In a high-purity gas regulator, one part both seals the gas from the adjusting spring and senses the outlet pressure.

- Datum: the body's clamping face, in a recess 56.1 mm in diameter. The gas chamber opens at 50.6 mm.
- A bonnet presses on the other side with 12 kN, on a land from 50.6 to 51.4 mm in diameter.
- A plate with a 30 mm foot, bevelled to 29 mm where it touches, rests on the dry side. Between it and 50 mm diameter, 2 mm of height is free.
- The centre moves 0.6 mm toward the gas and 0.5 mm away.
- The spring gives up to 1,070 N, of which 151 N is spent on the poppet. The rest must balance at least 6.9 bar.
- If the regulator fails open, 20.7 bar acts on the part.
- Argon, helium, nitrogen or oxygen; −10 to 71 °C; helium leakage under 1e-9 atm cc/s; no rubber.
- 1,200 a year.

A metal foil can seal and move without a sliding joint. This one is blanked and pressed from 0.15 mm C-22, hard-rolled to a yield of 1,200 MPa.

The centre is flat under the plate. One wave, 1.2 mm high, fills the ring between 30 and 50 mm and supplies the travel. Pressure acts on about the 40 mm mean circle, 1,257 mm², so 6.9 bar needs 867 N of the 919 N available.

The wave stands away from the gas, so pressure stretches it. At 20.7 bar its 11 mm radius carries 2.07 × 11 / 0.15 = 152 MPa of pull. With bending I estimate 900 MPa in all, still to be tested. The wave's feet are blended with a 1 mm radius, because a sharp fold would crack there.

The rim is flat out to 56 mm. The land presses it with 12,000 / 64 = 190 MPa, to seal metal to metal; the helium leakage is to be tested.

The part in CadQuery (millimetres):

```python
"""Regulator diaphragm."""

import math

import cadquery as cq

CHAMBER = 50
DIAPHRAGM = 56
DIAPHRAGM_THICK = 0.15
WAVE_HIGH = 1.2
WAVE_BLEND = 1
PLATE_FOOT = 30

inner, outer = PLATE_FOOT / 2, CHAMBER / 2
rim = DIAPHRAGM / 2
thick = DIAPHRAGM_THICK

# The wave's arc, through its two feet and its crest
middle = (inner + outer) / 2
half = (outer - inner) / 2
wave_radius = (half**2 + WAVE_HIGH**2) / (2 * WAVE_HIGH)
wave_centre = WAVE_HIGH - wave_radius

# Where the blends meet the flats and the wave, as distances from the wave's middle
flat_end = math.sqrt((wave_radius + WAVE_BLEND) ** 2 - (WAVE_BLEND - wave_centre) ** 2)
share = wave_radius / (wave_radius + WAVE_BLEND)
blend_end = flat_end * share
blend_high = wave_centre + (WAVE_BLEND - wave_centre) * share

# The wave stands away from the gas, so that pressure stretches it: 600 MPa at full lift, 900 at the inlet's pressure.
result = (
    cq.Workplane("XZ")
    .moveTo(0, 0)
    .lineTo(middle - flat_end, 0)
    .tangentArcPoint((middle - blend_end, blend_high), relative=False)
    .threePointArc((middle, WAVE_HIGH), (middle + blend_end, blend_high))
    .tangentArcPoint((middle + flat_end, 0), relative=False)
    .lineTo(rim, 0)
    .lineTo(rim, thick)
    .lineTo(middle + flat_end, thick)
    .tangentArcPoint((middle + blend_end, blend_high + thick), relative=False)
    .threePointArc((middle, WAVE_HIGH + thick), (middle - blend_end, blend_high + thick))
    .tangentArcPoint((middle - flat_end, thick), relative=False)
    .lineTo(0, thick)
    .close()
    .revolve(360, (0, 0, 0), (0, 1, 0))
)
```
